- Two of these on one shaft pull the side chains of a steel chip belt.
- Chain: pitch 31.75, rollers 19.05 across, 10 between the inner side bars. The pins of the upper and lower runs lie 92.8 apart at the shaft.
- Datum: the shaft's axis and the chain's middle plane; "inward" is toward the belt's centreline.
- From 9 inward, the belt's side walls sweep to within 36 of the axis.
- Shaft: 25 h7. A key 8 x 7 x 32 with round ends has its middle 14 inward and stands 3 above the shaft. The sprocket must be locked against sliding.
- Load: 180 N m in a jam, if one chain takes the whole pull of 3,900 N. Up to 3.9 rpm, reversed at times.
- Coolant and steel fines reach the teeth.
- 400 a year, by a machining shop without casting tools.

**Teeth.** The runs lie 92.8 apart, and 31.75 / sin(180°/9) = 92.8, so the sprocket has nine teeth. Ten would need 102.7. The teeth are 8 wide, 1 clear of the side bars on each side. Over their outer 8 they taper to 5, which leads the links on.

**Hub.** It is 52 across and 36 long, and reaches from 4 outward to 32 inward, so the 32 mm key lies fully inside it. Its radius of 26 passes 10 under the belt's side walls. In a jam the key sees 180 / 0.0125 = 14,400 N. On 24 x 3 mm of straight flank that is 200 MPa, which C45 can bear. An M6 set screw presses on the key and stops the sprocket from sliding. The hub is thick enough to sink a 10 mm screw.

**Making.** It is turned from C45, toothed on the mill and broached. The teeth are induction hardened against steel fines, and the bore is ground last.

The part in CadQuery (millimetres):

```python
"""Head sprocket."""

import math
import cadquery as cq

M6 = 6
PITCH, HEAD_TEETH = 31.75, 9
ROLLER = 19.05
TOOTH_W, HEAD_TIP, HEAD_TAPER, HEAD_HUB, HEAD_HUB_L = 8, 106, (8, 1.5), 52, 36  # a tooth's taper: length, and depth a side
SEAT, SEAT_ANGLE, FLANK = 0.513, 138, 0.12  # ISO 606 tooth gaps: the factors of the seat's radius, its angle and the flank's radius
HUB_ROOT = 2
SHAFT = 25
CHAMFER = 1
LEAD_IN = 0.5
KEY_W = 8
KEY_HUB = 3.3
HUB_SCREW_Z = 18  # from the middle of the teeth


def tooth_gap(pitch, teeth, roller):
    """The ISO 606 gap on -x of a chain wheel: a seat for the roller, between two tangent flanks."""
    seat, flank, centre = SEAT * roller, FLANK * roller * (teeth + 2), -pitch / 2 / math.sin(math.pi / teeth)
    normal = math.radians((SEAT_ANGLE - 90 / teeth) / 2)
    sweep = pitch / 2 / flank

    def side(turn):
        """The point of the upper flank at that angle from its root."""
        return (
            centre + (seat + flank) * math.cos(normal) - flank * math.cos(normal - turn),
            (seat + flank) * math.sin(normal) - flank * math.sin(normal - turn),
        )

    root, middle, tip = side(0), side(sweep / 2), side(sweep)
    return (
        cq.Workplane("XY")
        .moveTo(*root)
        .threePointArc(middle, tip)
        .threePointArc((-math.hypot(*tip), 0), (tip[0], -tip[1]))
        .threePointArc((middle[0], -middle[1]), (root[0], -root[1]))
        .threePointArc((centre + seat, 0), root)
        .close()
    )


def chain_wheel(pitch, teeth, roller, tip, width, taper):
    """A toothed disc about z = 0, whose teeth taper to lead the links on."""
    half = [(0, width / 2), (tip / 2 - taper[0], width / 2), (tip / 2, width / 2 - taper[1])]
    wheel = (
        cq.Workplane("XZ")
        .polyline([(r, -z) for r, z in half] + half[::-1])
        .close()
        .revolve(360, (0, 0), (0, 1))
    )
    gap = tooth_gap(pitch, teeth, roller).extrude(width, both=True)
    for i in range(teeth):
        wheel = wheel.cut(gap.rotate((0, 0, 0), (0, 0, 1), i * 360 / teeth))
    return wheel


wheel = chain_wheel(PITCH, HEAD_TEETH, ROLLER, HEAD_TIP, TOOTH_W, HEAD_TAPER)
width = TOOTH_W
hub = HEAD_HUB
length = HEAD_HUB_L
root = HUB_ROOT
bore = SHAFT

sprocket = wheel.union(cq.Workplane("XY", origin=(0, 0, -width / 2)).circle(hub / 2).extrude(length))
sprocket = (
    sprocket.edges("%CIRCLE")
    .filter(lambda e: abs(2 * e.radius() - hub) < 1e-3 and e.Center().z < length / 2)
    .fillet(root)
)
sprocket = sprocket.faces(">Z").edges().chamfer(CHAMFER)
sprocket = sprocket.cut(cq.Workplane("XY").circle(bore / 2).extrude(length, both=True))
sprocket = sprocket.edges("%CIRCLE").filter(lambda e: abs(2 * e.radius() - bore) < 1e-3).chamfer(LEAD_IN)

# DIN 6885 keyway on +x
sprocket = sprocket.cut(
    cq.Workplane("XY").box(bore / 2 + KEY_HUB, KEY_W, 2 * length, centered=(False, True, True))
)
# the set screw bears on the key
sprocket = sprocket.cut(cq.Workplane("YZ", origin=(0, 0, HUB_SCREW_Z)).circle(M6 / 2).extrude(hub))

result = sprocket
```
